- Closes a small gear case on a drone's arm, keeps the grease in, and carries the outer bearing of the pinion.
- Datum: the wheel's axis, at the case's open face. The pinion's axis lies 31.5 away along x.
- Case outline: radius 24 about the wheel and 15 about the pinion, joined by tangents; its wall is 1.4.
- The wheel's teeth end 0.6 inside the face.
- The pinion's 4 mm stub reaches 4 beyond the face, in a 684 bearing (9 outside, 4 wide).
- The case has 2.5 mm dowels at x = 18.6, y = ±17, and M2 threads at x = 24, y = ±14.
- Load: at servo stall the bearing takes 205 N, mostly across x. The gears' centre distance must hold.
- The gears must be greased without opening the case.
- Outside, the nose shell leaves 6.9 of room.
- Rain and dust. 60 a year.

Because the cover holds a bearing that sets the gears' centres, it is milled from 6061-T6. The bearing's seat and both dowel holes are cut from the sealing face in one set-up.

The plate is 1.5 thick. The dowels carry the bearing's load: about 103 N each directly, and 205 × 12.9 / 34 = 78 N from the offset, or 129 N together. On 1.2 mm of full bore that is 43 MPa, which 6061 bears easily. The two M2 screws only hold the cover shut, and both stand at x = 24. The wheel's far rim lies 48 from them with nothing to press it down, so a bare metal joint could let grease out and rain and dust in there. The cover is therefore fitted with an unbroken bead of oil-resistant, neutral-curing silicone flange sealant, 1 mm wide, on the clean, dry rim of the case. The bead runs all round the opening, inside the dowels and screws, so their holes can't leak either. The far rim is held down until the sealant has cured, and only then is the case greased, through the port. Whoever opens the case cuts the bead and lays a new one.

Over the pinion stands a 12 mm housing, 5.5 high, so it stays inside the 6.9 of room. It is closed at its end by 1 mm and keeps the grease in. Over the wheel the plate rises in three steps to 4.6, with a 3 mm grease port in the middle and a spot face for its screw.

CAD program (CadQuery, mm):

```python
"""Gear cover."""

import math
import cadquery as cq

CLEAR = {2: 2.4, 2.5: 2.9, 3: 3.4, 4: 4.5}
JIG_DRILL_POINT = 118
DIMPLE_D = 2
LEAD_IN = 0.3
BEARING_FIT = 0.006
SLIP = 0.02
MODULE = 1
WHEEL_TEETH = 42
PINION_TEETH = 21
CENTRES = MODULE * (WHEEL_TEETH + PINION_TEETH) / 2
CASE_R = 24
PINION_CASE_R = 15
STUB_BEARING = (4, 9)
BEARING_W = 4
STUB_LIP = 7.5
COVER_SCREW, COVER_DOWEL, COVER_DOWEL_D, COVER_T, COVER_DIMPLE = (24, 14), (18.6, 17), 2.5, 1.5, (18.5, 158)
GREASE_SPOT = 8
SIDES = (1, -1)


def polar(r, angle):
    return r * math.cos(math.radians(angle)), r * math.sin(math.radians(angle))


def lever(ra, length, rb):
    """Two eyes and the web between their tangents."""
    spread = math.degrees(math.acos((ra - rb) / length))
    (ax, ay), (bx, by) = polar(ra, spread), polar(rb, spread)
    return (
        cq.Workplane("XY")
        .moveTo(ax, ay)
        .threePointArc((-ra, 0), (ax, -ay))
        .lineTo(length + bx, -by)
        .threePointArc((length + rb, 0), (length + bx, by))
        .close()
    )


def turned(profile, at):
    """A body of revolution about Z from (radius, z) points."""
    return cq.Workplane("XZ").polyline(profile).close().revolve(360, (0, 0, 0), (0, 1, 0)).translate(at)


def boss(at, d, length):
    return cq.Workplane("XY", origin=at).circle(d / 2).extrude(length)


def seat(at, d, depth, lead_in=LEAD_IN):
    """A fitting bore with a lead-in chamfer."""
    return turned([(0, 0), (d / 2 + lead_in, 0), (d / 2, lead_in), (d / 2, depth), (0, depth)], at)


def dimple(at, depth=0.5):
    """A shallow blind hole that ends in the drill's point."""
    r = DIMPLE_D / 2
    return turned([(0, 1), (r, 1), (r, -depth), (0, -depth - r / math.tan(math.radians(JIG_DRILL_POINT / 2)))], at)


COVER_SCREWS, COVER_DOWELS = ([(u, side * v) for side in SIDES] for u, v in (COVER_SCREW, COVER_DOWEL))

# The face at z = 0 is fitted to the case with a bead of flange sealant
cover = (
    lever(CASE_R, CENTRES, PINION_CASE_R)
    .pushPoints(COVER_SCREWS)
    .circle(CLEAR[2] / 2)
    .extrude(COVER_T)
)
for d, top in ((2 * CASE_R - 4, 2.2), (26, 3.4), (14, 4.6)):
    cover = cover.union(boss((0, 0, 0), d, top))
cover = cover.cut(boss((0, 0, 0), 3, 5))  # grease port
cover = cover.cut(boss((0, 0, 3.6), GREASE_SPOT, 2))
cover = cover.cut(dimple((*polar(*COVER_DIMPLE), 2.2)))

# Housing of the pinion's outer bearing 684, and the dowels that centre it
cover = (
    cover.union(boss((CENTRES, 0, 0), STUB_BEARING[1] + 3, BEARING_W + 1.5))
    .cut(seat((CENTRES, 0, 0), STUB_BEARING[1] - BEARING_FIT, BEARING_W))
    .cut(boss((CENTRES, 0, 0), STUB_LIP, BEARING_W + 0.5))
)
for x, y in COVER_DOWELS:
    cover = cover.cut(seat((x, y, 0), COVER_DOWEL_D + SLIP, COVER_T))

result = cover
```
